- Closes the wiring room on top of a toy's battery box and clamps what enters at its rim.
- Datum: middle of the box's rim, which is z 0; x rearward, z up, mm.
- Box: rim 66 x 78 outside, corners of radius 3, walls 1.7. Screw bosses for 2.2 mm screws at x ±26, y 0.
- Two wheel sleeves, 14 across, cross the rim at x -17.6, their axis at z -2.2, from the sides in to y ±27.9. A turning flange, 13.6 across, follows to y ±26.
- A sensor's tongue lies flush in the front rim; the screw at x -26 passes through it.
- Two 1.3 mm wires leave by a slot in the rear wall at y -33, 3.9 wide, floor at z -5.3. A tug on them must not reach the solder.
- Indoors, opened only for repair. 100,000 a year.

The lid carries little, so it is a flat ABS moulding, 1.7 mm thick like the walls under it, with a 0.8 mm rounded top edge. It follows the box's 66 x 78 mm outline.

The sleeves stand higher than the rim, so the lid opens round them: two cut-outs 14.3 mm wide run in from the sides to y 25.4, which leaves 0.6 mm to the turning flange.

Two lips, 33 mm long and 2 mm deep, drop inside the side walls with 0.2 mm of play and locate the lid before its screws go in. They stand behind the cut-outs, where the wall is whole.

At the rear a tab reaches down into the wire slot to z -4.3. With the slot's floor at -5.3 it leaves 1.0 mm for 1.3 mm wires, but this alone does not hold the lead: the tab is 33 mm to the side of the screws, and there the lid lifts by the 0.3 mm of squeeze under 3 x 2300 MPa x 27 mm⁴ x 0.3 mm / (33² x 71 mm³) = 0.7 N, and a tug would reach the solder. So the lead's designer is asked for a knot of both wires just inside the wall, at least 5 mm across, and for 10 mm of slack from there to the solder. The knot can't pass the 3.9 mm slot, so a tug ends at the wall; the tab only keeps the wires down in the slot. The lead doesn't have this knot yet and must get it before it is made: until then a tug still reaches the solder. Two 2.5 mm holes take the screws; the front one holds the sensor's tongue as well.

The model, in CadQuery:

```python
"""Battery lid."""

import cadquery as cq

WALL = 1.7
RIB = 1.2
DRAFT = 1.0
PLAY = 0.2
SMALL_CLEAR = 2.5
AXLE_X = 59
AXLE_Z = 33.5
AXLE_ROOT = 27.7
SLEEVE_D = 14
AXLE_FOOT = AXLE_ROOT - WALL
MODULE_TILT = 5
BOX_AT = (-39, 0, 7)
BOX_L = 66
BOX_W = 78
BOX_H = 30.3
LID_SCREW_X = (-26, 26)
BATTERY_LEAD = (-33, 25.5)  # y of the wires' way out, and its height over the box's bottom
WIRE_D, WIRE_GRIP = 1.3, 1  # a wire's diameter, and the height left for it under the tab
BOX = cq.Location(BOX_AT, (0, 1, 0), -MODULE_TILT)


def rectangle(length, width, radius):
    return cq.Sketch().rect(length, width).vertices().fillet(radius)


BOX_AXLE = cq.Vector(*(BOX.inverse * cq.Location((-AXLE_X, 0, AXLE_Z))).toTuple()[0])

lid = (
    cq.Workplane("XY")
    .placeSketch(rectangle(BOX_L, BOX_W, 3))
    .extrude(WALL, taper=3)
    .faces(">Z")
    .edges()
    .fillet(0.8)
)

for way in (1, -1):  # two lips locate it
    lip = (
        cq.Workplane("XY")
        .center(BOX_L / 4 - 6, way * (BOX_W / 2 - WALL - PLAY - RIB / 2))
        .rect(BOX_L / 2, RIB)
        .extrude(-2, taper=3)
    )
    notch = (
        cq.Workplane("XY", origin=(BOX_AXLE.x, way * BOX_W / 2, 0))
        .placeSketch(rectangle(SLEEVE_D + 0.3, 2 * (BOX_W / 2 - AXLE_FOOT + 0.6), 1))
        .extrude(WALL, taper=-3)
    )
    lid = lid.union(lip).cut(notch)  # the idler's sleeve fills it

# keeps the wires down; the knot asked for inside the wall is to take a tug
tab = (
    cq.Workplane("XY")
    .center((BOX_L - WALL) / 2, BATTERY_LEAD[0])
    .rect(RIB, 3 * WIRE_D - PLAY)
    .extrude(BATTERY_LEAD[1] + WIRE_GRIP / 2 - BOX_H, taper=DRAFT)
)
screws = (
    cq.Workplane("XY")
    .pushPoints([(x, 0) for x in LID_SCREW_X])
    .circle(SMALL_CLEAR / 2)
    .extrude(WALL)
)

result = lid.union(tab).cut(screws)
```
